Please design the sealing face of a suction pad for stone slabs. There are eight on each lifter, so 4,000 a year. Zero height is the slab's face.

It belongs to a cast aluminium housing. The housing has a flat underside at height 10 and a flange of 192 mm diameter, 4 mm thick, with twelve 8 mm holes on a 172 mm circle. Above the flange stands a round rim of 150 mm diameter, up to height 28. Air is drawn through a port 54 mm from the centre.

At -65 kPa the pad must press on the slab with at least 2.45 kN, for twice the load upright. It lifts up to 1.2 kN straight, and 0.6 kN sideways when the slab is upright. Neither may peel it off the housing.

Slabs are wet, dusty and slightly uneven, and must not be marked. Keep the outside within 280 mm.

Peeling is the risk, so the silicone is moulded straight onto the primed housing. It encloses the flange from both sides, runs through the twelve holes and climbs the rim as a collar to height 28. At 4,000 a year a mould pays.

The seal lies on 228 mm: 0.0408 m² × 65 kPa = 2.65 kN. Outside it a soft lip runs to 250 mm. It stands 0.8 mm proud, so it touches an uneven slab first and closes the gap.

Upright, no pad within 280 mm holds twice its load on wet slabs, and this one doesn't hold it once. The 2.45 kN counts on a friction of 0.5, that of dry stone. Wet, it can fall to 0.2: 2.65 kN × 0.2 = 0.53 kN, less than the 0.6 kN, and the slab can slide. Even a seal on the full 280 mm would hold only 0.8 kN, not twice the load. This need stays open, and the lead engineer has to choose:

- Wet slabs are tilted only up to 200 kg, on all eight pads (8 × 0.53 kN / 2 = 2.1 kN). Heavier ones are first wiped clean and dry where the pads sit. There each pad holds 2.65 kN × 0.5 = 1.3 kN, twice the load.
- Or the frame gets feet under the slab's edges, for about 10 kN: twice the load of all eight pads.

The first is advised, as feet get in the way when a slab is picked up or laid. The control box's designer is asked for a plate with these wet limits, 200 x 80 mm, on the door below the buttons. Without the feet, no lifter goes into use until it has that plate.

Inside, three ring-shaped lands carry the pressure, or the rubber would be sucked flat. They have about 9,650 mm² of contact, which gives 0.27 MPa. The outermost lies under the housing's flange, so the load goes straight into metal.

The rooms between the lands are 4 mm deep. Six grooves, 6 mm wide, join them, so the vacuum reaches the whole face from one 14 mm opening at the port.

The model, in build123d:

```python
"""Pad rubber."""

from math import cos, radians, sin, tan
from build123d import *

PAD_D = 250
DOME_R = 75
DOME_BASE = 10
DOME_FLOOR = 14
DOME_RIM = 28
DRAFT = 1.5
ROOT_FILLET = 1.5
PORT_Y = 54
PORT_BORE = 14
BOND_HOLE, BOND_HOLES, BOND_R = 8, 12, 86  # the rubber runs through these holes in the housing's flange
PAD_LANDS, PAD_CAVITY, PAD_SEAL = [(22, 32), (64, 74), (88, 96)], 4, 228  # the face on the slab
BACKING_R, LIP_SQUEEZE = 96, 0.8  # the flange that is moulded in behind the outer land; how far the free lip stands proud
LIP_T = 2
PAD_SHOULDER = [(111, 9), (99, 17), (81, 22)]
UP = (Align.CENTER, Align.CENTER, Align.MIN)
CUT = Mode.SUBTRACT


def polar(r, angle, centre=(0, 0)):
    return (centre[0] + r * cos(radians(angle)), centre[1] + r * sin(radians(angle)))


def circle_of(d, count, start=0, centre=(0, 0)):
    return [polar(d / 2, start + 360 * k / count, centre) for k in range(count)]


def boss(d, z0, z1, places=((0, 0),), mode=Mode.ADD):
    with Locations(*[(x, y, z0) for x, y in places]):
        Cylinder(d / 2, z1 - z0, align=UP, mode=mode)


def bore(d, z0, z1, places=((0, 0),)):
    boss(d, z0, z1, places, CUT)


def turn(profile, mode=Mode.ADD):
    """Revolves a profile of (radius, z) about the z axis."""
    with BuildSketch(Plane.XZ) as half:
        Polygon(*profile, align=None)
    revolve(half.sketch, Axis.Z, mode=mode)


RIM_R = DOME_R - tan(radians(DRAFT)) * (DOME_RIM - DOME_FLOOR)


def pad_rim(low, high):
    """The housing's rim and flange, which the rubber is moulded round; `low` and `high` are its inner radii."""
    with BuildPart() as rim:
        with BuildSketch(Plane.XZ) as half:
            Polygon((low, DOME_BASE), (BACKING_R, DOME_BASE), (BACKING_R - 0.2, DOME_FLOOR), (DOME_R, DOME_FLOOR), (RIM_R, DOME_RIM), (high, DOME_RIM), align=None)
            fillet([v for v in half.vertices() if abs(v.X - DOME_R) < 0.01], ROOT_FILLET)
        revolve(axis=Axis.Z)
        with Locations(*[(x, y, DOME_BASE) for x, y in circle_of(2 * BOND_R, BOND_HOLES, 180 / BOND_HOLES)]):
            Cone(BOND_HOLE / 2, BOND_HOLE / 2 + 0.3, DOME_FLOOR - DOME_BASE, align=UP, mode=CUT)
    return rim.part


def pad_back():
    """The pad's outer shape: lip, rounded shoulder, and the collar round the housing."""
    with BuildPart() as pad:
        with BuildSketch(Plane.XZ):
            with BuildLine():
                Polyline(PAD_SHOULDER[-1], (DOME_R + 4, DOME_RIM - 1), (DOME_R + 3, DOME_RIM), (0, DOME_RIM), (0, 0), (PAD_SEAL / 2, 0),
                         (PAD_SEAL / 2 + 2 * LIP_SQUEEZE, -LIP_SQUEEZE), (PAD_D / 2, -LIP_SQUEEZE), (PAD_D / 2, LIP_T), PAD_SHOULDER[0])
                ThreePointArc(*PAD_SHOULDER)
            make_face()
        revolve(axis=Axis.Z)
    return pad.part


with BuildPart() as pad:
    add(pad_back())
    add(pad_rim(0, 0), mode=CUT)
    edges = [r for land in PAD_LANDS for r in land]
    for inner, outer in zip([0, *edges[1::2]], [*edges[::2], PAD_SEAL / 2]):  # the vacuum's room, between the lands
        turn([(inner, 0), (outer, 0), (outer - (1 if outer in edges else 8), PAD_CAVITY), (inner + bool(inner), PAD_CAVITY)], CUT)
    with PolarLocations(0, 6, 30):  # grooves lead the air across the lands
        Box(100, 6, PAD_CAVITY, align=(Align.MIN, Align.CENTER, Align.MIN), mode=CUT)
    bore(PORT_BORE, 0, DOME_BASE, [(0, PORT_Y)])

result = pad.part
```
